- Clear window over the LEDs of an aquarium light bar. It sheds splashes and lets the light down to the water.
- Datum: the bar's mid-plane, z toward the light.
- It stands on an aluminium deck at z = 0.5. Along each edge a groove 1.4 mm high runs out to y = ±15, under a lip that ends at y = ±13.9.
- The gap beside each lip is filled with silicone from a needle.
- The circuit board below is 15 mm wide, with its top at z = 1.5 and low components on it.
- Both ends enter cap sockets shaped to the bar: 9.5 mm thick overall, faces of 65 mm radius. The caps' shoulders are 244 mm apart.
- It may warm by 40 K together with the aluminium.
- Needed: 50,000 a year.

One section serves from end to end, so the cover is an extruded profile, sawn to length. Polycarbonate is clear and stays tough in a 1 mm wall.

The top follows the bar's 65 mm curve, so it fits the caps' sockets. It leaves 2.25 mm over the board's middle.

The arch is 26.2 mm wide, which leaves 0.8 mm beside each lip for the needle. From its legs, feet 1 mm thick reach out to 29.5 mm overall. They lie 0.85 mm under each lip, so the cover cannot lift out, and 0.25 mm of play at each side lets it slide in while the grooves keep it centred.

Polycarbonate grows about 42 millionths per kelvin more than aluminium. Over 243 mm and 40 K that is 0.4 mm, so the cover stops 0.5 mm short of each shoulder. All corners are rounded by 0.3 mm.

The model, in CadQuery:

```python
"""Cover. Clear arch whose feet slide under the edge ribs and centre it."""

import math

import cadquery as cq

BAR_W, BAR_OPEN = 32, 220  # width, and length between the caps
BAR_T, CROWN_R = 9.5, 65
SOCKET_L = 12  # depth in each cap
BAR_L = BAR_OPEN + 2 * SOCKET_L
WALL = 1
EDGE_R = 0.3
DECK_Z, RIB_W = 0.5, 2.1
SEAM_W, FOOT_GAP, END_GAP = 0.8, 0.25, 0.5  # the cover's channel for sealant, and its room to swell at each side and end


def crown(y, grow=0):
    """Height of the bar's crown at y, grown all round."""
    return math.sqrt((CROWN_R + grow) ** 2 - y**2) - (CROWN_R - BAR_T / 2)


width = BAR_W - 2 * (RIB_W + SEAM_W)
outer = width / 2
inner = outer - WALL
foot = BAR_W / 2 - WALL - FOOT_GAP

result = (
    cq.Workplane("YZ")
    .workplane(offset=END_GAP)
    .moveTo(-outer, crown(outer))
    .threePointArc((0, crown(0)), (outer, crown(outer)))
    .lineTo(outer, DECK_Z + WALL)
    .lineTo(foot, DECK_Z + WALL)
    .lineTo(foot, DECK_Z)
    .lineTo(inner, DECK_Z)
    .lineTo(inner, crown(inner, -WALL))
    .threePointArc((0, crown(0, -WALL)), (-inner, crown(inner, -WALL)))
    .lineTo(-inner, DECK_Z)
    .lineTo(-foot, DECK_Z)
    .lineTo(-foot, DECK_Z + WALL)
    .lineTo(-outer, DECK_Z + WALL)
    .close()
    .extrude(BAR_L - 2 * END_GAP)
    .edges("|X")
    .fillet(EDGE_R)
)
```
